Design the body of an air nipper, which is also its cylinder. Distances run from the nose.

- Outside: slides in a 45 mm clamp ring.
- Piston: 39.75 mm across, 32 mm of stroke, 0.6 MPa. At the end of the stroke its skirt reaches 36 mm and its steel cone, 32.4 mm across, must land at 34 mm with up to 750 N.
- Return spring: 36.8 mm across, seated at 34 mm and centred.
- Rear cap: M42 x 1, engaged from 95 to 102 mm; its O-ring seals in the piston's bore at 89.5 mm.
- Two lapped blades, together 12 mm thick, pivot at 9.5 mm on a cross pin. Their joint is a disc of 17 mm radius, and their tails run back into the cylinder, 30 mm over their backs when the jaws are open.
- The pin sits in two flanged steel bushes, 8.02 mm across, 3.3 mm long under a 10 mm flange. It takes 750 N forwards.
- Moulding: a plane 14.4 mm from the axis at the nose, on the side of the pin's head, leaning away at 30° towards the rear. Stay 3 mm off it.
- Light; a cut every ten seconds; 1,200 a year.

Nearly every surface is round about one axis, so the barrel is turned from 6061-T6 bar, then milled at the nose. The 40 mm bore is fine bored, and 25 µm of hard anodising gives the piston a hard surface to run on.

Outside it measures 44.94 mm, which leaves a 2.47 mm wall: 0.6 × 40 / (2 × 2.47) = 4.9 MPa of hoop stress. A recess 37.6 mm wide and 1.5 mm deep in the floor centres the spring and stops the cone before the skirt touches.

Even with its flats, a full-width nose would come within 2.5 mm of the moulding's plane. It tapers instead from full width at 30 mm to 20 mm at the front, and clears the plane by 3.8 mm. Flats 23 mm apart give the bushes and pin square seats, in 11 mm recesses 2 mm deep.

A 12.1 mm slot, open for the first 24 mm, takes the blades' joint. Behind it a window 36 mm high lets the tails into the bore.

The part in FreeCAD (millimetres):

```python
"""Barrel."""

import FreeCAD as App
import Part
from FreeCAD import Vector
from math import radians, tan

CLAMP_PLAY = 0.06  # play in the clamp ring; the barrel's anodising takes 0.025 of it
BARREL = 45
BARREL_END = 102
NOSE, NOSE_LENGTH, NOSE_FLATS = 20, 30, 23
SCOOP_START, SCOOP_RADIUS = 17, 14
PIVOT_X = 9.5
BLADE_SLOT, BLADE_SLOT_DEPTH = 12.1, 24
WINDOW, WINDOW_CORNER = 36, 5.5  # passage for the tails
BORE, BORE_FLOOR, BORE_LEAD = 40, 35.5, 2
SPRING_RECESS, SPRING_SEAT = 37.6, 34  # a recess in the floor centres the spring and stops the cone
THREAD = 42
THREAD_START = 95
RELIEF = 1.5
THREAD_CORE, THREAD_MOUTH, THREAD_LEAD = 41.1, 42.4, 30  # the core, high in 6H, passes the seals with 0.25 a side; 30 degree entries
SEAM = 0.3
BUSH = 8
PIN_RECESS, PIN_RECESS_DEPTH = 11, 2
BUSH_SEAT = NOSE_FLATS / 2 - PIN_RECESS_DEPTH

X, Y, Z = Vector(1, 0, 0), Vector(0, 1, 0), Vector(0, 0, 1)


def turned(*points):
    """A piece that is turned about x, from the (x, radius) corners of its half section."""
    corners = [Vector(x, radius, 0) for x, radius in points]
    solid = Part.Face(Part.makePolygon(corners + corners[:1])).revolve(Vector(), X, 360)
    if solid.Volume < 0:
        solid.reverse()
    return solid


def rounded_box(length, width, height, corner, axis, radius):
    """A box from its low corner, with its edges along axis rounded."""
    box = Part.makeBox(length, width, height, corner)
    return box.makeFillet(radius, [e for e in box.Edges if abs(e.tangentAt(e.FirstParameter).dot(axis)) > 0.99])


def rims(part, diameter):
    """The circular edges of that diameter."""
    return [e for e in part.Edges if isinstance(e.Curve, Part.Circle) and abs(2 * e.Curve.Radius - diameter) < 1e-4]


BODY_RADIUS = (BARREL - CLAMP_PLAY) / 2
RELIEF_END = THREAD_START - RELIEF
CYLINDER = [(RELIEF_END, THREAD_CORE / 2), (RELIEF_END - BORE_LEAD, BORE / 2), (BORE_FLOOR, BORE / 2), (BORE_FLOOR, SPRING_RECESS / 2),
            (SPRING_SEAT, SPRING_RECESS / 2)]


def thread_entry(x, inward, d=THREAD):
    """The lead-in of an inside thread, from its mouth at x down to the diameter d."""
    return [(x, THREAD_MOUTH / 2), (x + inward * (THREAD_MOUTH - d) / 2 / tan(radians(THREAD_LEAD)), d / 2)]


barrel = turned((0, 0), (0, NOSE / 2), (NOSE_LENGTH, BODY_RADIUS), (BARREL_END - SEAM, BODY_RADIUS),
                (BARREL_END, BODY_RADIUS - SEAM), (BARREL_END, 0))

# Thread with its entry and relief, lead-in for the seals, cylinder bore and spring seat
barrel = barrel.cut(turned((BARREL_END, 0), *thread_entry(BARREL_END, -1), (THREAD_START, THREAD / 2), (THREAD_START, THREAD_MOUTH / 2),
                           (RELIEF_END, THREAD_MOUTH / 2), *CYLINDER, (SPRING_SEAT, 0)))

# Scooped flats on both cheeks
scoop_end = SCOOP_START + SCOOP_RADIUS
scoop = rounded_box(2 * scoop_end, BARREL, 2 * BARREL, Vector(-scoop_end, NOSE_FLATS / 2, -BARREL), Z, SCOOP_RADIUS)
barrel = barrel.cut(scoop).cut(scoop.mirror(Vector(), Y))

# Slot for blades 12 thick, and its window into the bore
barrel = barrel.cut(Part.makeBox(2 * BLADE_SLOT_DEPTH, BLADE_SLOT, BARREL, Vector(-BLADE_SLOT_DEPTH, -BLADE_SLOT / 2, -BARREL / 2)))
barrel = barrel.cut(rounded_box(SPRING_SEAT, BLADE_SLOT, WINDOW, Vector(0, -BLADE_SLOT / 2, -WINDOW / 2), X, WINDOW_CORNER))

barrel = barrel.cut(Part.makeCylinder(BUSH / 2, NOSE_FLATS, Vector(PIVOT_X, -NOSE_FLATS / 2, 0), Y))
for side in (-1, 1):
    barrel = barrel.cut(Part.makeCylinder(PIN_RECESS / 2, PIN_RECESS_DEPTH, Vector(PIVOT_X, side * BUSH_SEAT, 0), Vector(0, side, 0)))
barrel = barrel.removeSplitter()
barrel = barrel.makeChamfer(SEAM, [e for e in rims(barrel, BUSH) if abs(e.Curve.Center.y) > BUSH_SEAT - 0.1])

result = barrel
Part.show(result)
```
